- The shaft joins a drone motor's rotor cap to its bearings and centres the propeller.
- Datum: outer face of the lower bearing, z = 0; the propeller is at +z.
- Bearings with 1.5 mm bore at z = 0 to 2 and 4.8 to 6.8. They should slide on by hand.
- Rotor cap: 2.0 mm hole from z = 7.8 to 9.8, fixed to the shaft without a key.
- Propeller hub: 1.52 mm bore from z = 9.8 to 14.8. Screws in the cap drive it.
- Below the lower bearing: a 0.4 mm shim and an E-clip for a 1.2 mm groove, 0.3 mm thick. Free room ends at z = -4.5.
- Thrust of up to 2 N pushes the rotor towards -z, at up to about 53,000 rpm.
- 8,000 a year.

Thrust pushes towards the bearings, so the shaft needs a shoulder there. I make it 2.02 mm across from z = 6.8, where it rests on the upper bearing's inner ring. The same land presses into the cap's 2.0 mm hole with 0.02 mm of grip.

The rest is 1.49 mm, a sliding fit in the bearings and in the propeller's bore. It rises to z = 14.3, which puts 4.5 mm inside the hub and keeps the end below the hub's top.

The clip only stops the rotor from leaving. Its groove, 1.2 mm across and 0.5 mm wide, starts at z = -0.8. With clip and shim in place, 0.1 mm of end play remains.

Stainless 420 hardens and resists damp. The shaft is turned soft, hardened, then ground on its two diameters, because the fits are hundredths.

Below the land, an undercut 1.4 mm across runs from z = 6.3 to 6.8, so the wheel can stop short of the shoulder. In a plain corner it would leave a radius of about 0.1 mm, and the bearing's edge clears only about 0.05 mm, so the ring would ride on the radius instead of the shoulder. The undercut is as wide as the clip's groove, and leaves 1.5 mm of seat in the upper bearing.

The model, in CadQuery:

```python
"""Motor shaft."""

import cadquery as cq

TUBE_TOP = 6.8
SHAFT_PLAY = 0.01
END_PLAY = 0.1
MOTOR_H = 9.8
SHAFT_D, SHAFT_END, SHAFT_TOP = 1.5, -1.4, 14.3
LAND_D, LAND_GRIP = 2, 0.02  # the shaft is thicker in the cap, to suit the smallest reamer
GROOVE_D, GROOVE_W = 1.2, 0.5  # for a DIN 6799 clip 1.2, as wide as the narrowest tool
RELIEF_D, RELIEF_W = 1.4, 0.5  # undercut below the land, where the grinding wheel runs out
SHIM_T = 0.4
CLIP_T = 0.3
CLIP_Z = -END_PLAY - SHIM_T - CLIP_T
EDGE = 0.1  # lead-in on the motor's small parts

r, land, groove = (SHAFT_D - SHAFT_PLAY) / 2, (LAND_D + LAND_GRIP) / 2, CLIP_Z
result = (
    cq.Workplane("XZ")
    .polyline([
        (0, SHAFT_END), (r - EDGE, SHAFT_END), (r, SHAFT_END + EDGE),
        (r, groove), (GROOVE_D / 2, groove), (GROOVE_D / 2, groove + GROOVE_W), (r, groove + GROOVE_W),
        (r, TUBE_TOP - RELIEF_W), (RELIEF_D / 2, TUBE_TOP - RELIEF_W), (RELIEF_D / 2, TUBE_TOP),
        (land, TUBE_TOP), (land, MOTOR_H - 2 * EDGE), (land - EDGE, MOTOR_H - EDGE), (r, MOTOR_H - EDGE),
        (r, SHAFT_TOP - EDGE), (r - EDGE, SHAFT_TOP), (0, SHAFT_TOP),
    ])
    .close()
    .revolve(360, (0, 0), (0, 1))
)
```
